A glass code disc, 39 mm across, 1 mm thick and with a 10 mm bore, has to be carried on a small encoder shaft that turns at up to 3,000 rpm. Its lower face must lie 4.3 mm above the shaft's shoulder, within 0.02 mm, because a sensor sits 0.4 mm below it. Above the shoulder the shaft is a 3.98 mm pin, 5.8 mm long. A bearing's face lies 0.3 mm below the shoulder; its inner ring is 8.2 mm across and its outer ring stands still. A fixed floor lies 0.5 mm above the shoulder, and on it a collar with a 17 mm bore reaches up to 3 mm. The disc is centred by its track under a microscope before it is fixed. Temperatures run from 20 to 100 °C, and 20,000 hubs are needed a year.

Height and squareness decide everything here, so the hub is turned from 303 stainless bar. Bore, pilot and disc seat are cut in one holding, and the nose afterwards.

The 4 mm bore is 0.02 mm wider than the pin, which leaves room for adhesive, and the nose stands on the shaft's shoulder, which sets the height. The bore's edge at the nose has a chamfer of 0.3 mm, which clears a tool radius of up to 0.3 mm in the shaft's corner. On a sharp edge, a radius of only 0.1 mm would hold the hub up by about 0.06 mm, where 0.02 mm is allowed. The nose is 7.6 mm across, narrower than the bearing's inner ring, so it cannot rub on the outer one.

At 1.8 mm the hub widens to a 15 mm seat, 2.5 mm thick. That clears the fixed floor by 1.3 mm and the collar by 1 mm a side, and gives the disc a bonding band 2.5 mm wide.

The pilot is 9.8 mm in the disc's 10 mm bore. The 0.2 mm of play lets the disc be moved until its track runs true. It also keeps the steel, which grows more than glass, from pressing on the disc: the difference over 80 K is under 0.01 mm.

CAD program (build123d, mm):

```python
"""Disc hub."""

from build123d import *

ENCODER_BEARING = (6, 13, 5, 8.2)
ENCODER_WASHER = (12.6, 10, 0.2, 0.8, 0.1)
ENCODER_BEARING_Z = -8.6
SECOND_BEARING_Z = ENCODER_BEARING_Z + ENCODER_BEARING[2] + ENCODER_WASHER[3]
DISC_HUB_Z = SECOND_BEARING_Z + ENCODER_BEARING[2] + 0.3  # the hub sits on the shaft's own shoulder
NOSE_D = 7.6
DISC_BORE = 10
DISC_SEAT_D, DISC_SEAT_T, DISC_PILOT_L = 15, 2.5, 1.5
DISC_HUB_BORE = 4
BORE_CHAMFER = 0.3  # at the nose; it clears the tool radius in the shaft's corner
DISC_PLAY = 0.2
DETECTOR_Z = 4.5
DETECTOR_T = 1
SENSOR_H, OPTICAL_GAP = 0.9, 0.4  # the sensor's height, and its gap to the disc
DISC_Z = DETECTOR_Z + DETECTOR_T + SENSOR_H + OPTICAL_GAP


def outline(*corners):
    """A face through corners (x, y) or (x, y, radius)."""
    face = Face(Wire.make_polygon([c[:2] for c in corners]))
    for x, y, radius in (c for c in corners if len(c) == 3):
        face = face.fillet_2d(radius, [face.vertices().sort_by_distance((x, y, 0))[0]])
    return face if face.normal_at().Z > 0 else -face


def section(*corners):
    """The half section of a round body, through corners (r, z) or (r, z, radius)."""
    return Plane.XZ * outline(*corners)


def disc_hub_steps():
    """The disc hub's outline from its nose on the shaft's shoulder: (r, z)."""
    seat, pilot = DISC_Z - DISC_HUB_Z, (DISC_BORE - DISC_PLAY) / 2
    return [(NOSE_D / 2, 0), (NOSE_D / 2, seat - DISC_SEAT_T), (DISC_SEAT_D / 2, seat - DISC_SEAT_T), (DISC_SEAT_D / 2, seat), (pilot, seat), (pilot, seat + DISC_PILOT_L - 0.3), (pilot - 0.3, seat + DISC_PILOT_L)]


steps, bore = disc_hub_steps(), DISC_HUB_BORE / 2
with BuildPart() as hub:
    revolve(section((bore, BORE_CHAMFER), (bore + BORE_CHAMFER, 0), *steps, (bore, steps[-1][1])), Axis.Z)

result = hub.part
```
